Inside a spring-loaded fibre plug, a 0.9 mm buffered fibre needs a clear path from the moving ferrule carrier to the cord, and epoxy must be injected along that path without reaching the spring. Taking the carrier's rear shoulder as datum, its spigot is 1.3 mm in diameter and 1.4 long, the spring round it has a 1.7 mm bore and ends at 3.8, and a fixed passage of at least 1.7 mm follows, the last of it a metal bore from 8.1 to 17.8. The carrier moves back by up to 1 mm, the epoxy is cured at about 100 °C, and the yearly need is one million.

The path has to slide, stay open and shed epoxy, which points to PTFE; it also stands the cure. A plain length cut from extruded tube is enough.

I choose 1.5 mm outside with a 0.15 mm wall. The 1.2 mm bore leaves 0.15 a side round the buffer, and the outside clears the fixed passage by 0.1 a side. Pushed onto the spigot, the tube stretches by 0.1 mm and holds itself. Its outside there grows to about √(1.3² + 1.5² − 1.2²) = 1.58 mm, which still passes inside the spring.

The length is 16.5 mm. At rest the tube ends 1.3 mm inside the metal bore, and at full travel 0.3 mm inside, so it never pushes against the cord.

CAD program (FreeCAD, mm):

```python
"""Guide tube."""

import FreeCAD as App
import Part
from FreeCAD import Vector

GUIDE_D, GUIDE_WALL, GUIDE_LEN = 1.5, 0.15, 16.5

origin = Vector(0, 0, 0)
axis = Vector(1, 0, 0)

outer = Part.makeCylinder(GUIDE_D / 2, GUIDE_LEN, origin, axis)
bore = Part.makeCylinder(GUIDE_D / 2 - GUIDE_WALL, GUIDE_LEN, origin, axis)

result = outer.cut(bore)
Part.show(result)
```
